Two a year are needed of the link that hangs from an exoskeleton's upper-arm ring, on the side of the body, and holds the elbow's second bearing. Datum: the elbow axis and the arm's mid-plane. The ring's underside is 119 mm above the axis, with a flat 64 mm out and M4 threads 69.5 mm out, 14.5 mm to either side. The bearing is a 6901, 12 x 24 x 6 mm, on a pin from a forearm link whose face is 65 mm out; that link swings past. A hollow angle sensor sits on the outer face, round the axis, with M2.5 screws 9 mm apart and 18 mm up. A cable clip takes M4, 31 mm up. When the wearer twists against the stop, the bearing is pushed forward or back with 300 N.

The link is a cantilever that hangs from two screws, loaded across its lower end. I mill it from 12 mm 6061 plate, as the head is 10 mm thick. Below the head it is 8 mm thick, from 66 to 74 mm out, which leaves 1 mm to the swinging link.

Eight millimetres is what the bearing asks for: a 6 mm deep press seat from the inner side, and a 2 mm lip with a 21.5 mm hole that stops the outer ring and lets the sensor reach the pin. The end round it is 32 mm wide.

At the top, a head 38 mm wide and 12 high takes the screws, and is 2 mm thicker inward to meet the ring's flat.

Between them the shank is 18 mm wide. A 56 x 7 mm slot lightens it and leaves two bars of 5.5 mm, the weakest place. With 300 N across the end, each bar sees about 140 MPa, half the yield of 6061. Threads for sensor and clip lie between slot and bearing.

The part in build123d (millimetres):

```python
"""Inner elbow link. z = 0 is the shoulder centre, 292 above the elbow axis; x runs from the arm's mid-plane toward the body, -y forward."""

from math import radians, tan
from typing import NamedTuple
from build123d import *

UPPER_ARM = 292
LEAD_IN = 0.5
PITCH = {2.5: 0.45, 3: 0.5, 4: 0.7, 5: 0.8, 6: 1, 8: 1.25, 10: 1.5, 12: 1.75}
CLEARANCE = {2.5: 2.9, 3: 3.4, 4: 4.5, 5: 5.5, 6: 6.6, 8: 9, 10: 11}
COUNTERBORE = {3: 6, 4: 8, 5: 9.5, 6: 11, 8: 14}
CAP, BUTTON, SUNK, GRUB = "ISO4762", "ISO7380", "ISO10642", "ISO4026"
DRILL_POINT = tan(radians(20)) / 2  # height of a 140 degree point, a mm of diameter
ELBOW_BEARING = (12, 24, 6)
RING_PRESS = 0.015
COLUMN_SIDE = 110
P_CLIP = {5: (10, 1.2, 10.5, 4), 6: (10, 1.2, 11, 4), 12: (12, 1.4, 14, 4), 18: (12, 1.4, 17, 5)}  # by cable: width, band, cable to screw, screw
SHELF_TOP = 170
SHELF_LIP = -96
CABLE_Z = -20
SIDE_X = (-84, -72)
RING_FLANGE = -173
RING_FLAT = 64
OUTER_HEAD = 12
INNER_X, INNER_HALF, INNER_R = (66, 74), 9, 16
ELBOW_LIP = 21.5
FORE_OUT = -71
STAY_X = (58, 65)
X, Y, Z = Vector(1, 0, 0), Vector(0, 1, 0), Vector(0, 0, 1)


def at(point, way, x_way=None):
    """A place at point, with its z along way."""
    return Plane(origin=point, z_dir=way, x_dir=x_way).location


J4_POT = at((INNER_X[1], 0, -UPPER_ARM), X, Y)
CLIPS = {"trunks": (18, at((SHELF_LIP + 8, 182, SHELF_TOP), Z, -Y)), "gimbal": (12, at((SHELF_LIP + 8, 151, SHELF_TOP), Z, -Y)),
         "side rear": (6, at((SIDE_X[1], 80, CABLE_Z), X, Z)), "side front": (6, at((SIDE_X[1], 36, CABLE_Z), X, Z)), "stay": (5, at((STAY_X[1], 5, -55), X, -Y)),
         "elbow": (6, at((INNER_X[1], 11, 31 - UPPER_ARM), X, -Y)), "forearm": (5, at((FORE_OUT, 11, -58.5), -X, Z)),
         "column top": (6, at((COLUMN_SIDE / 2, 0, 820), X, Y)), "column foot": (6, at((COLUMN_SIDE / 2, 0, 330), X, Y))}


class Set(NamedTuple):
    kind: str
    d: float
    length: float
    places: list  # screws: under the head; dowels: at their middle

    def on(self, *frames):
        return self._replace(places=[f * p for f in frames for p in self.places])

    def within(self, frame):
        return self.on(frame.inverse())


def row(kind, d, length, way, points):
    return Set(kind, d, length, [at(p, way) for p in points])


def clip_screw(name):
    d, place = CLIPS[name]
    _, band, reach, screw = P_CLIP[d]
    return row(BUTTON, screw, 8, Z, [(reach, 0, 2 * band)]).on(place)


BOTH = (-1, 1)
INNER_SCREWS = row(CAP, 4, 20, -Z, [(69.5, 14.5 * s, RING_FLANGE - OUTER_HEAD) for s in BOTH])
J4_POT_SCREWS = row(CAP, 2.5, 8, Z, [(4.5 * s, 18, 2) for s in BOTH])


def sink(places, *rows):
    """A round hole at each place. Rows: (diameter, depth under the place), from the mouth down."""
    points = [(0, 0, -rows[0][1]), *((d / 2, 0, -z) for d, z in rows if d), (0, 0, -rows[-1][1])]
    with Locations(*places):
        add(Solid.revolve(Face(Wire.make_polygon(points)), 360, Axis.Z), mode=Mode.SUBTRACT)


def seat(places, d, depth, lip=0, through=0):
    """A bore with a lead-in and a shoulder; lip is the diameter that goes on through."""
    sink(places, (d + 2 * LEAD_IN, 0), (d, LEAD_IN), (d, depth), *[(lip, depth), (lip, through)] * bool(lip))


def pressed_seat(place, bearing, lip, through):
    seat([place], bearing[1] - RING_PRESS, bearing[2], lip, through)


def clear(screws, sunk=0):
    """Clearance holes, counterbored so far above the head's seat, or countersunk."""
    d, free = screws.d, CLEARANCE[screws.d]
    head = [(2.24 * d, 0), (free, (2.24 * d - free) / 2)] if screws.kind == SUNK else [(COUNTERBORE[d], -sunk), (COUNTERBORE[d], 0), (free, 0)] if sunk else [(free, 0)]
    sink(screws.places, *head, (free, screws.length + 1))


def tap(screws, through=0):
    """Tapped holes: blind, or through what lies so far beyond the tip."""
    d, pitch, tip = screws.d, PITCH[screws.d], screws.length
    core = round(d - pitch + 0.01, 1)
    end = [(d, tip + through)] if through else [(d, tip + 2 * pitch), (core, tip + 2 * pitch), (core, tip + 5 * pitch), (0, tip + 5 * pitch + core * DRILL_POINT)]
    sink(screws.places, (d, -2 * (screws.kind == GRUB)), *end)


def outline(*corners, mode=Mode.ADD):
    """A polygon in the open sketch; a third number rounds that corner."""
    face = Face(Wire.make_polygon([c[:2] for c in corners]))
    for c in corners:
        if len(c) > 2:
            face = face.fillet_2d(c[2], [face.vertices().sort_by_distance(c[:2])[0]])
    add(face if face.normal_at().Z > 0 else -face, mode=mode)


def panel(u, v, r=0, mode=Mode.ADD):
    """A rectangle from u[0] to u[1] and v[0] to v[1] in the open sketch."""
    outline(*((a, b, r)[:3 if r else 2] for a, b in ((u[0], v[0]), (u[1], v[0]), (u[1], v[1]), (u[0], v[1]))), mode=mode)


def side_view(x):
    """Sketch in (y, z); extrudes toward +x."""
    return Plane.YZ.offset(x)


def span(pair):
    return pair[1] - pair[0]


INNER_SEAT = at((INNER_X[0], 0, -UPPER_ARM), -X)

under = RING_FLANGE - OUTER_HEAD
with BuildPart() as link:
    with BuildSketch(side_view(INNER_X[0])):
        outline((-19, RING_FLANGE), (-19, under), (-INNER_HALF, under, 2), (-INNER_HALF, 28 - UPPER_ARM, 10), (-INNER_R, 12 - UPPER_ARM, 10), (-INNER_R, -UPPER_ARM - INNER_R, INNER_R - 1),
                (INNER_R, -UPPER_ARM - INNER_R, INNER_R - 1), (INNER_R, 12 - UPPER_ARM, 10), (INNER_HALF, 28 - UPPER_ARM, 10), (INNER_HALF, under, 2), (19, under), (19, RING_FLANGE))
        with Locations((0, -225)):
            SlotOverall(56, 7, rotation=90, mode=Mode.SUBTRACT)
    extrude(amount=span(INNER_X))
    with BuildSketch(side_view(RING_FLAT)):
        panel((-19, 19), (under, RING_FLANGE))
    extrude(amount=INNER_X[0] - RING_FLAT)
    pressed_seat(INNER_SEAT, ELBOW_BEARING, ELBOW_LIP, span(INNER_X))
    clear(INNER_SCREWS)
    tap(J4_POT_SCREWS.on(J4_POT), through=3)
    tap(clip_screw("elbow"), through=3)

result = link.part
```
